A sorting robot's front caster must follow a deck that varies by 3 mm while both drive wheels stay loaded. This part carries the caster and supplies the spring force. Take as datum the chassis plate's underside, midway between two M4 threads 26 mm apart across the robot. The caster's swivel axis is 114 mm ahead, and its 42 mm square top plate, with four holes on a 32 mm square, sits 8 mm below the datum; the wheel touches the deck 14 mm behind the swivel. Standing level, the wheel should press with about 19 N and then be free to rise about 3 mm, until a rubber stop over the swivel, whose face is 3 mm below the plate, takes over. The chassis plate is open above the caster's four holes, so that nuts on top of this part can rise into it. The space is 48 mm wide, and 4,000 are made each year.

A single leaf can be both the caster's mount and its spring, with no pivot to wear. I cut it from hard 301 strip, 1 mm thick and 44 mm wide, just wider than the caster's plate.

It lies flat against the chassis for 12 mm past the screws, then slopes down 7 mm to a level pad. From that root to the wheel is 88 mm. The rate is 3 × 185,000 × 3.67 / 88³, about 3 N/mm. At the stop the force is 19 + 3.2 × 3 = 29 N, and the root sees 29 × 88 / 7.33, about 350 MPa, which hard spring strip stands.

Both bends are shallow, about 5°, with a 5 mm inner radius because hard strip cracks over a sharp one. The shape is drawn as loaded. Free, the root is bent 4° further and the pad 2° less, so that the swivel stands upright under load. The end corners are rounded to 4 mm.

CAD program (CadQuery, mm):

```python
"""Caster leaf spring. Drawn as it sits under the robot's weight.

The origin is on the running surface, midway between the drive wheels; the brief's datum is at (54, 0, 61).
DECK_Z is the height of the chassis plate's underside.
"""

from math import atan2, degrees, radians, tan
import cadquery as cq

SIDES = (1, -1)  # left, right; x points forward
DECK_Z = 61
CASTER_X = 168
CASTER_Z = 53
CASTER_PITCH = 32
LEAF_T, LEAF_W, LEAF_BEND_R, LEAF_CORNER_R = 1, 44, 5, 4
LEAF_END_X, LEAF_ROOT_X, LEAF_PAD_X = 47, 66, 142
LEAF = [(LEAF_END_X, DECK_Z - LEAF_T), (LEAF_ROOT_X, DECK_Z - LEAF_T), (LEAF_PAD_X, CASTER_Z), (CASTER_X + LEAF_W / 2, CASTER_Z)]  # underside: x, z
LEAF_SCREWS = [(54, s * 13) for s in SIDES]


def bearing(a, b):
    return degrees(atan2(b[1] - a[1], b[0] - a[0]))


def slope(angle):
    return tan(radians(angle))


def pattern(pitch, at=(0, 0)):
    return [(at[0] + a * pitch[0] / 2, at[1] + b * pitch[1] / 2) for a in SIDES for b in SIDES]


FRONT_CASTER_SCREWS = pattern((CASTER_PITCH, CASTER_PITCH), (CASTER_X, 0))

lean = LEAF_T * slope(-bearing(LEAF[1], LEAF[2]) / 2)
upper = [(x + shift, z + LEAF_T) for (x, z), shift in zip(LEAF, (0, lean, lean, 0))]
side = cq.Sketch().polygon([*LEAF, *upper[::-1], LEAF[0]])
for (x, z), radius in ((LEAF[1], LEAF_BEND_R), (upper[2], LEAF_BEND_R), (upper[1], LEAF_BEND_R + LEAF_T), (LEAF[2], LEAF_BEND_R + LEAF_T)):
    side = side.reset().vertices(cq.selectors.NearestToPointSelector((x, z, 0))).fillet(radius)
side.reset()

leaf = (
    cq.Workplane("XZ")
    .placeSketch(side)
    .extrude(LEAF_W / 2, both=True)
    .edges("|Z")
    .fillet(LEAF_CORNER_R)
    .copyWorkplane(cq.Workplane("XY", origin=(0, 0, DECK_Z)))
    .pushPoints(LEAF_SCREWS + FRONT_CASTER_SCREWS)
    .hole(4.5)
)

result = leaf
```
